In a mains monitoring relay, this conductor links the screw clamp farthest from the circuit board to that board. Datum in mm: x from the clamp's axis toward the board, z up from the underside of the terminal block.

- Block: floor from z -1 to 1, with a slot 3.0 x 0.9 through it and on up to z 9. The bar is pressed in from below and must stay put.
- Clamp: screw axis at z 4, cage from z 1.2 to 6.8; it squeezes the bar through its thickness with 1.7 kN.
- Fingers can reach down to about z 9.
- Insulating cell below the floor: x -1.6 to 4.15, down to z -4 from x 1.5 toward the board, and to z -3 on the far side. A seam of the case lies beyond its far side, at negative x.
- Board: x 13.5 to 15.1, hole 1.6 at z -16.2.
- Next pole's bar: from x 6.05 down to z -2.4, then from x 6.9; keep 3 clear.
- 6 A; 200,000 a year, half of them fitted turned over.

A flat blank works either way up, so the bar is punched from 0.8 mm brass strip, tumbled, and tinned for soldering, with no bends.

The tongue is 2.9 mm wide and ends at z 7.8, below a finger's reach. Barbs of about 0.2 mm on both edges bite into the slot, and a shoulder on the board side stops against the underside of the floor, which sets the depth. The corner between tongue and shoulder has a radius of 0.1 mm, where all others have 0.4 mm. The slot's sharp edge lies only 0.05 mm from the tongue: a 0.4 mm radius would meet it first and hold the bar 0.2 mm low, while the tail has only 0.09 mm of play up or down in its hole. With 0.1 mm, and the tongue centred by its barbs, the bar sits 0.01 mm low. The die wears soonest at this tight corner, so the radius is to be checked there during production.

Below the floor the leg steps 2.4 mm toward the board, away from the seam. Its near edge lies at x 3.0, which leaves 3.05 mm to the next bar, just enough. The leg then runs down to z -16.2 and turns across to the board.

Leg and tail are 1.2 mm wide. That gives 0.96 mm², or 6.3 A/mm² at 6 A, and a diagonal of 1.44 mm that enters the 1.6 mm hole. The tail stands 1.3 mm out of the board for the solder.

The part in CadQuery (millimetres):

```python
"""Long bar."""

import cadquery as cq

PITCH, POLES = 7.5, 3
POLE_X = [(i - 1) * PITCH for i in range(POLES)]
CEILING = 1
STRIP, TONGUE_W, TIP_Z, LEG_W, BAR_R = 0.8, 2.9, 7.8, 1.2, 0.4
LEG_X, SHOULDER_H, BAR_BARB = 5.1, 1.4, 0.25
SEAT_R = 0.1  # between tongue and stopping shoulder, so that the slot's sharp edge doesn't hold the bar low
TAIL_FIRST = 5
TAIL_PITCH = 5.6
TAIL_OUT = 1.3
BOARD_T = 1.6
BOARD_X = 6
DROPS = [TAIL_FIRST + (POLES - 1 - i) * TAIL_PITCH for i in range(POLES)]  # from carrier to tail, left pole first


def bar_flank(leg):
    """One edge of a bar from its tip to its leg, which lies at x = leg: a barb, then a shoulder to press on or, stepping out, to stop on the carrier."""
    w, h, top, low = TONGUE_W / 2, LEG_W / 2, -CEILING, -CEILING - SHOULDER_H
    tongue = [(w, TIP_Z), (w, top + 1.8), (w + BAR_BARB, top + 1), (w, top + 0.6)]
    return tongue + [(x, top if leg > 0 else low) for x in (w, leg + h)]


def bar_outline(pole):
    """Tongue, leg and solder tail; x from the pole's axis, y from the carrier's inner side. The outer legs step in, away from the seams."""
    leg, drop, h = (pole - 1) * (LEG_X - PITCH), DROPS[pole], LEG_W / 2
    tail = BOARD_X + BOARD_T + TAIL_OUT - POLE_X[pole]
    foot = [(leg + h, h - drop), (tail, h - drop), (tail, -h - drop), (leg - h, -h - drop)]
    return bar_flank(leg) + foot + [(-x, y) for x, y in reversed(bar_flank(-leg))]


def make_bar(pole):
    """A flat current bar; turned over, it serves the lower rows"""
    seat = cq.selectors.NearestToPointSelector(((1 - pole) * TONGUE_W / 2, -CEILING, 0))  # the corner at the stopping shoulder
    return (
        cq.Workplane("XY", origin=(0, 0, -STRIP / 2))
        .polyline(bar_outline(pole))
        .close()
        .extrude(STRIP)
        .edges(cq.selectors.StringSyntaxSelector("|Z") - seat)
        .fillet(BAR_R)
        .edges(seat)
        .fillet(SEAT_R)
    )


long_bar = make_bar(0)

result = long_bar
```
